- Keeps welding spatter off the rail and ball screw of an upright slide, 470 mm long. Heights are measured from the slide's back, lengths from its lower end.
- The slide is a channel, open in front. Two blocks inside it end at height 66. Each has two M4 threads, 22 mm to either side of the middle, at 7.5 and at 411 mm.
- A carriage runs behind the cover, its face at height 62. Two ears on it, 60 mm apart inside, rise past the cover to height 70.
- A flat plate joins the ears at height 70 and travels in front of the cover.
- Hot spatter and dust; the cover comes off for greasing.
- Four per machine, 160 a year.

Only 4 mm lies between the blocks and the plate that travels in front, so the cover has to be a thin flat strip. I take 1 mm aluminium sheet, laser-cut. It leaves 3 mm to the plate and 4 mm to the carriage behind, enough for a strip that is free for 400 mm between its screws and may flutter a little.

The ears set the width: 56 mm passes between them with 2 mm on each side. Outside the strip the channel stays open where the ears run, 17 mm wide on each side, so this is a partial shield and not a seal. The rail's middle stands 24 mm to one side and its outer edge at 31.5 mm, so 3.5 mm of its width lies bare beyond the strip. No strip that passes between the ears can cover it. Spatter that flies in slantwise can reach the ball screw too. Each time the cover is off, rail and screw must be cleaned of spatter before they are greased. That doesn't keep it off in between, so the strip alone misses the first need. The slide must also get flame-resistant bellows behind the strip, from the carriage to each block and as wide as the channel. Slide and strip must grow by the bellows' folded length, so that the carriage keeps its travel.

It is 469 mm long, 1 mm less than the slide, and so covers the drive end beyond the upper screws as well. Four 4.5 mm holes take M4 button screws, whose heads still clear the plate by 0.8 mm. With them out, the strip slides out lengthwise between the carriage and the plate.

The model, in OpenSCAD:

```openscad
// Lift cover. y = 0 is its back, which lies on the blocks at height 66; z runs up from the slide's lower end.

$fn = 96;

// Evenly spaced places about 0.
function row(count, pitch) = [for (k = [0 : count - 1]) (k - (count - 1) / 2) * pitch];

CLEAR_4 = 4.5;  // ISO 273
LIFT_L = 470;
END_BLOCK_T = 15;
DRIVE_BLOCK_T = 22;
MOUNT_L = 48;
COVER_SCREWS = row(2, 44);
COVER_W = 56;
COVER_T = 1;
CORNER_R = 2;

// Middles of a slide's end block and drive block.
function slide_blocks(length) = [END_BLOCK_T / 2, length - MOUNT_L - DRIVE_BLOCK_T / 2];

length = LIFT_L;

module cover_profile() {
    difference() {
        offset(r = CORNER_R) offset(delta = -CORNER_R)
            translate([-COVER_W / 2, 0])
                square([COVER_W, length - 1]);
        for (x = COVER_SCREWS, z = slide_blocks(length))
            translate([x, z])
                circle(d = CLEAR_4);
    }
}

translate([0, COVER_T, 0])
    rotate([90, 0, 0])
        linear_extrude(height = COVER_T)
            cover_profile();
```
